Two small servo motors in a robot's forearm each drive a toothed belt. Each needs a mount that lets a fitter slip on the endless belt and then set its tension.

From the motor's axis, with x toward the driven pulley:
- Four posts with M4 threads, at x = ±44 and ±18 mm across. The screws have washers 0.8 mm thick and heads 4 mm high.
- The motor has a 60 mm square flange 7 mm thick, a 50 mm pilot 3 mm high, and holes for M4 on a 70 mm circle. Its screws can only come from the motor's side.
- Travel from the middle place: 7 mm toward the driven pulley, 2 mm away.
- The pulley's hub starts 12 mm above the posts.
- The motor weighs 1.4 kg; the belt pulls up to 144 N.
- Tension is set with a hooked spring balance.
- 400 a year.

Everything happens in one plane, so a flat plate of mild steel S235, laser cut and tapped, is enough.

The motor's screws come through its flange, so the plate carries their M4 threads. At 5 mm it gives seven turns, and it takes in the whole 3 mm pilot through a 50.4 mm hole. Plate, washer and screw head add up to 9.8 mm, which stays under the pulley's hub.

A 62 mm square backs the motor's flange. Ears of 101 × 51 mm reach the posts. Each ear has two slots 4.5 mm wide with 9 mm of travel. They are set 2.5 mm off the posts' middle, which gives the unequal 7 and 2 mm. The two slots on the eye's side run out through the plate's edge: it lies 50.5 mm from the axis, and they reach to 53.3 mm. They still hold, as at the middle place their washers lie wholly on the plate, 2 mm inside the edge. The two closed slots in front stop the travel at both ends.

A 5 mm eye, 42 mm behind the axis, takes the balance's hook. The fitter pulls there, then tightens the four screws.

The model, in CadQuery:

```python
"""Wrist motor plate."""

import cadquery as cq

SERVO_60 = {"pilot": 50, "pcd": 70, "screw": 4}
MOTOR_PLATE_T, BELT_TRAVEL = 5, (2, 7)  # a motor slides 2 outward, and 7 inward for its belt to pass the flanges
WRIST_PLATE_SLOTS = (88, 36)


def corners(w, h):
    return [(i * w / 2, j * h / 2) for i, j in ((1, 1), (-1, 1), (-1, -1), (1, -1))]


def rounded_plate(w, h):
    return cq.Workplane("XY").box(w, h, MOTOR_PLATE_T, centered=(True, True, False)).edges("|Z").fillet(6)


def motor_plate(ears, slots, d, inward, eyes):
    """The slots run along x. The belt is tensioned with a spring balance hooked into the eyes, and then the screws are tightened."""
    shift = inward * (BELT_TRAVEL[0] - BELT_TRAVEL[1]) / 2
    return (
        rounded_plate(62, 62)
        .union(rounded_plate(*ears))
        .faces(">Z").workplane(origin=(0, 0, MOTOR_PLATE_T))
        .hole(SERVO_60["pilot"] + 0.4)
        .pushPoints([(x + shift, y) for x, y in slots])
        .slot2D(sum(BELT_TRAVEL) + d, d)
        .cutThruAll()
        .pushPoints(eyes)
        .hole(5)
        .polarArray(SERVO_60["pcd"] / 2, 45, 360, 4)
        .hole(SERVO_60["screw"])
    )


result = motor_plate(
    (WRIST_PLATE_SLOTS[0] + 13, WRIST_PLATE_SLOTS[1] + 15), corners(*WRIST_PLATE_SLOTS), 4.5, 1, [(-42, 0)]
)
```
